Stock bottles of dye need a loose cover that a machine can take off and put back thousands of times.

The bottle's mouth has a 30 mm bore and a 45 mm outside diameter. Take its rim as datum. A bellows suction cup with a 26 mm lip comes down on the cover; unsqueezed, its lip would stop 2 mm above the rim, and it seals best when squeezed about 3 mm. Other equipment passes overhead 9 mm above the rim.

The machine may set the cover down a few millimetres off centre, and it must find its own way home. It must also come off without sticking, as only suction holds it. It keeps out dust and slows evaporation, but needn't seal under pressure. Contents are water-based dyes. We use about 2800 a year.

The cover centres itself with a cone. A 45° cone running from 38 mm down to 22 mm rests on the edge of the 30 mm bore. Its small end can land 4 mm off centre and still enter the neck. At 45° it slides home and doesn't wedge, so light suction frees it.

The top stands 5 mm above the rim: the cup's 2 mm plus 3 mm of squeeze. That leaves 4 mm under whatever passes overhead. The top is flat and 38 mm across, so a 26 mm lip still lands fully on it when it is up to 6 mm off. Any recess or lettering there would leak.

Acetal suits water-based dyes, takes up little water and slides well on glass. The solid piece is 9 mm high and weighs about 10 g. Every face can be turned from bar in one chucking and parted off. Even at 2800 a year, this simple shape doesn't need a mould.

The part in build123d (millimetres):

```python
"""Cap. A flat top for the suction cup, and a 45 degree cone that centres itself in the neck."""

from build123d import *

NECK_BORE = 30
CAP_D = 38
CAP_T = 5


def turned(*profile):
    """A piece revolved about z from (diameter, z) corners."""
    with BuildPart() as part:
        with BuildSketch(Plane.XZ):
            Polygon(*[(d / 2, z) for d, z in profile], align=None)
        revolve(axis=Axis.Z)
    return part.part


rim = (CAP_D - NECK_BORE) / 2

result = turned((0, CAP_T), (CAP_D, CAP_T), (CAP_D, rim), (2 * NECK_BORE - CAP_D, -rim), (0, -rim))
```
